- Pushes an umbrella's rib outward as the runner below it rises.
- Its two pivots are 980 mm apart.
- Each end holds a moulded fitting. Both have a plug 26.6 x 16.6 mm, 35 mm long, with a 4.2 mm cross hole 17 mm from its shoulder, through the narrow way.
- The shoulders lie 25 mm from the lower pivot and 20 mm from the upper one.
- Eight struts share up to 600 N of lift. At full height they rise at only 21°.
- Folded, they lie beside the ribs; staff will knock and lean on them.
- Weather: a full season outdoors.
- Quantity: 9,600 a year.

The worst thrust comes at full height: 600 N / 8 / sin 21° = 210 N along the strut. That is little, but the strut is slender, so I check buckling.

An extruded box of 30 x 20 mm with a 1.5 mm wall fits the plugs with 0.4 mm of play. Its weaker second moment is about 8,900 mm⁴. Over 980 mm this gives π² x 70,000 x 8,900 / 980² = 6.4 kN, thirty times the thrust. The margin goes to knocks and handling. A solid bar would add weight that the waiter has to wind up.

6063-T6 is enough, as nothing is welded. The tube is sawn square to 935 mm, the distance between the two shoulders.

The only features are a rivet hole near each end, 17 mm in, drilled in a jig through both walls. They are 4.2 mm for a 4 mm rivet, because the tube is powder coated after drilling and the coat narrows them.

The model, in CadQuery:

```python
"""Strut."""

import cadquery as cq

STRUT = 980
DEPTH, WIDTH, TUBE_T, TUBE_R = 30, 20, 1.5, 2  # rib and strut section
NECK = 25
ROUND_NECK = 20
RIVET_IN = 17
RIVET_HOLE = 4.2  # leaves room for the powder coat

LENGTH = STRUT - ROUND_NECK - NECK

bore = (
    cq.Workplane("XY", origin=(0, 0, NECK))
    .box(DEPTH - 2 * TUBE_T, WIDTH - 2 * TUBE_T, LENGTH, centered=(True, True, False))
    .edges("|Z")
    .fillet(TUBE_R - TUBE_T)
)

rivet_holes = (
    cq.Workplane("XZ")
    .pushPoints([(0, NECK + RIVET_IN), (0, STRUT - ROUND_NECK - RIVET_IN)])
    .circle(RIVET_HOLE / 2)
    .extrude(WIDTH, both=True)
)

result = (
    cq.Workplane("XY", origin=(0, 0, NECK))
    .box(DEPTH, WIDTH, LENGTH, centered=(True, True, False))
    .edges("|Z")
    .fillet(TUBE_R)
    .cut(bore)
    .cut(rivet_holes)
)
```
